Inside the rear of a stepper motor, sixteen coil ends must be joined into two phases of 4.0 A and handed to four leads. We build 20,000 motors a year.

The part lies flat on a plastic rim, round the shaft's axis. The rim's inner face is an octagon of 37.65 mm to the flats. For each of eight poles, 45° apart, a bared 1.0 mm wire comes up at (28.6, −6.3) mm and another at (37.1, 12.4) mm, x along the pole. Plastic pins of Ø1.8 mm rise midway between poles at 39.6 mm radius, and stand higher than the wires. A bearing boss passes through the middle with 27.0 mm radius. The surrounding cover leaves an octagon of 39.3 mm to the flats, flats facing the poles.

Coils lie 1 mm below. The cover's floor lies 4.7 mm above the part's underside, which is the room for part, leads and tie together. The leads, Ø2 mm, leave along +x side by side, 8 mm wide. A cable tie, strap 2.5 × 1 mm and head 4.6 × 4.2 mm, must hold them at 36.4 mm so that a pull spares the solder.

Joining sixteen wires by hand invites crossed phases. A routed FR4 ring fixes every position.

A bare board would join nothing, so it carries 70 µm copper tracks for 4.0 A, phase A on the underside and phase B on top. They join every second pole in series, outer wire to outer and inner to inner by turns, so that polarity alternates. The tracks are 1.5 mm wide, and by the usual chart 4.0 A warms them by about 5 °C. On the underside they keep to two rings, in the 4.2 mm between the inner holes' lands and the notch for the tie's head. Tracks of 2 mm would leave 0.2 mm there for three gaps; these leave over 0.3 mm for each. Solder resist covers the tracks. The wire holes are plated through, Ø1.3 when finished, with a Ø1.8 land on both faces, since only the top can be soldered once the board is on. On top are four pads of 3.2 × 2.2 mm, long side along x, where the leads are soldered flat, in the order A+, A−, B−, B+. Their centres step outward from (30.35, 4.5) to (31.25, −4.5) mm, 3 mm apart in y. That leaves 0.6 mm between the last pad and the wire hole at (28.6, −6.3) mm. With all four at 30.8 mm it would be 0.26 mm, which the hole's 0.25 mm of land would fill. The pads of A+ and A− reach the underside through a plated Ø0.8 hole in each.

It is an octagon of 38.8 mm to the flats, 0.5 mm inside the cover, with a Ø55 bore that clears the bearing boss by about the same. Beside the inner wire holes 1.1 mm of board remains. A thickness of 1 mm, copper included, keeps the stack of board, leads and tie low.

The pin holes are Ø2.0 for Ø1.8 pins, 0.1 mm of play a side. The wire holes are Ø1.3 for 1.0 mm wire, 0.15 mm a side. The pins enter first and have less play, so they line up the board over all sixteen wires before these reach their holes. With the board 0.1 mm off, 0.05 mm is left for a wire's own error, so bent ends are straightened first.

At the lead exit two notches cut into the edge, a narrow one for the tie's strap and a wide one for its head. They leave a tongue 10 mm wide under the 8 mm row of leads. The tie closes round tongue and leads. The notches are open outward, so the tongue alone would let it slide off. Under the board its strap bears on the rim's inner face, at 36.4 + 1.25 = 37.65 mm, and so takes a pull before the solder does.

CAD program (CadQuery, mm):

```python
"""Connection board."""

from math import cos, radians, sin
import cadquery as cq

POLES = 8
NECK_WIDTH = 11
LINER_THICK = 0.25
SADDLE_WIDTH = NECK_WIDTH + 2 * LINER_THICK
RIM_INNER = 37.65
PIN_CIRCLE = 39.6
WIRE_PITCH = 1.06
FIRST_ROW = 29.65
LAYER_TURNS = (7, 6, 7, 6, 7)  # 33 turns: 0.61 ohm and about 13 mH a phase
FIRST_LAYER = (SADDLE_WIDTH + WIRE_PITCH) / 2
START_TAIL = (FIRST_ROW - WIRE_PITCH, -FIRST_LAYER)
FINISH_TAIL = (FIRST_ROW + LAYER_TURNS[0] * WIRE_PITCH, 12.4)
BOARD_APOTHEM, BOARD_RADIUS, BOARD_BORE, BOARD_THICK = 38.8, 4, 55, 1
TAIL_HOLE, PIN_HOLE = 1.3, 2  # the pins have less play than the bared tails
STRAP_WIDTH, STRAP_THICK, STRAP_HEAD, STRAP_PLAY = 2.5, 1, (4.6, 4.2, 3.6), 0.4
TONGUE_WIDTH, NOTCH_RADIUS = 10, 0.5
STRAP_AT = RIM_INNER - STRAP_WIDTH / 2
LEAD_PITCH, LEAD_PAD_AT = 3, 30.8
LEAD_PAD, LEAD_STAGGER = (3.2, 2.2), 0.3  # the leads are soldered flat on top
LEAD_PLACES = (1.5, 0.5, -0.5, -1.5)  # A+, A-, B-, B+
COPPER_THICK, TRACK_WIDTH, LAND_D, VIA_HOLE = 0.07, 1.5, 1.8, 0.8
INNER_LANE, LOWER_LANE, UPPER_LANE = 31.25, 33.25, 33.6  # the tracks' radii: the lower lane clears the tie's notch, the upper one the pads


def turned(point, degrees):
    """A point of the cross-section, turned about the shaft."""
    c, s = cos(radians(degrees)), sin(radians(degrees))
    return (point[0] * c - point[1] * s, point[0] * s + point[1] * c)


POLE_ANGLES = [k * 360 / POLES for k in range(POLES)]
HALF_POLE = 180 / POLES
PIN_POINTS = [turned((PIN_CIRCLE, 0), angle + HALF_POLE) for angle in POLE_ANGLES]
START_POINTS = [turned(START_TAIL, angle) for angle in POLE_ANGLES]
FINISH_POINTS = [turned(FINISH_TAIL, angle) for angle in POLE_ANGLES]
LEAD_POINTS = [(LEAD_PAD_AT - place * LEAD_STAGGER, place * LEAD_PITCH) for place in LEAD_PLACES]
VIA_POINTS = LEAD_POINTS[:2]  # phase A's pads reach the underside through these
PLATED_POINTS = START_POINTS + FINISH_POINTS + VIA_POINTS

# Each phase from lead to lead, as tracks (from, to, radius) that all run counterclockwise. A is on the underside, B on top
PHASE_A = [(LEAD_POINTS[0], START_POINTS[2], INNER_LANE), (FINISH_POINTS[2], FINISH_POINTS[4], LOWER_LANE),
           (START_POINTS[4], START_POINTS[6], INNER_LANE), (FINISH_POINTS[6], FINISH_POINTS[0], LOWER_LANE),
           (START_POINTS[0], LEAD_POINTS[1], INNER_LANE)]
PHASE_B = [(LEAD_POINTS[2], START_POINTS[1], UPPER_LANE), (FINISH_POINTS[1], FINISH_POINTS[3], UPPER_LANE),
           (START_POINTS[3], START_POINTS[5], INNER_LANE), (FINISH_POINTS[5], FINISH_POINTS[7], UPPER_LANE),
           (START_POINTS[7], LEAD_POINTS[3], INNER_LANE)]


def octagon(apothem, radius, thick):
    corner = (apothem / cos(radians(HALF_POLE)), 0)
    return (
        cq.Workplane("XY")
        .polyline([turned(corner, angle + HALF_POLE) for angle in POLE_ANGLES])
        .close()
        .extrude(thick)
        .edges("|Z")
        .fillet(radius)
    )


def board_core(thick):
    """Two notches, for the tie's strap and for its head, leave a tongue under the leads."""
    core = octagon(BOARD_APOTHEM, BOARD_RADIUS, thick)
    for way, length, width in ((1, STRAP_WIDTH, STRAP_THICK), (-1, STRAP_HEAD[0], STRAP_HEAD[1] + STRAP_PLAY)):
        notch = (
            cq.Workplane("XY")
            .box(2 * length, width + STRAP_PLAY, thick, centered=(False, True, False))
            .edges("|Z")
            .fillet(NOTCH_RADIUS)
            .translate((STRAP_AT - (length + STRAP_PLAY) / 2, way * (TONGUE_WIDTH + width + STRAP_PLAY) / 2, 0))
        )
        core = core.cut(notch)
    return core


def track(start, end, lane):
    """A track round the shaft's axis, with a spur to the hole or pad at each end."""
    first, last = cq.Vector(*start).normalized(), cq.Vector(*end).normalized()
    middle = (first + last).normalized()
    inner, outer = lane - TRACK_WIDTH / 2, lane + TRACK_WIDTH / 2
    path = (
        cq.Workplane("XY")
        .moveTo(first.x * inner, first.y * inner)
        .lineTo(first.x * outer, first.y * outer)
        .threePointArc((middle.x * outer, middle.y * outer), (last.x * outer, last.y * outer))
        .lineTo(last.x * inner, last.y * inner)
        .threePointArc((middle.x * inner, middle.y * inner), (first.x * inner, first.y * inner))
        .close()
        .extrude(COPPER_THICK)
    )
    for point, heading in ((start, first), (end, last)):
        near, far = sorted((cq.Vector(*point).Length, lane))
        side = cq.Vector(-heading.y, heading.x) * (TRACK_WIDTH / 2)
        corners = [heading * near - side, heading * far - side, heading * far + side, heading * near + side]
        spur = cq.Workplane("XY").polyline([(c.x, c.y) for c in corners]).close().extrude(COPPER_THICK)
        # keeps the bend as wide as the track
        bend = cq.Workplane("XY").center(heading.x * lane, heading.y * lane).circle(LAND_D / 2).extrude(COPPER_THICK)
        path = path.union(spur).union(bend)
    return path


def copper(tracks):
    """One face's tracks, and a land round every plated hole."""
    layer = cq.Workplane("XY").pushPoints(PLATED_POINTS).circle(LAND_D / 2).extrude(COPPER_THICK)
    for places in tracks:
        layer = layer.union(track(*places))
    return layer


pads = cq.Workplane("XY").pushPoints(LEAD_POINTS).rect(*LEAD_PAD).extrude(COPPER_THICK)
board = (
    board_core(BOARD_THICK - 2 * COPPER_THICK)
    .translate((0, 0, COPPER_THICK))
    .union(copper(PHASE_A))
    .union(copper(PHASE_B).union(pads).translate((0, 0, BOARD_THICK - COPPER_THICK)))
    .cut(cq.Workplane("XY").circle(BOARD_BORE / 2).extrude(BOARD_THICK))
)
for points, size in ((START_POINTS + FINISH_POINTS, TAIL_HOLE), (PIN_POINTS, PIN_HOLE), (VIA_POINTS, VIA_HOLE)):
    board = board.cut(cq.Workplane("XY").pushPoints(points).circle(size / 2).extrude(BOARD_THICK))

result = board
```
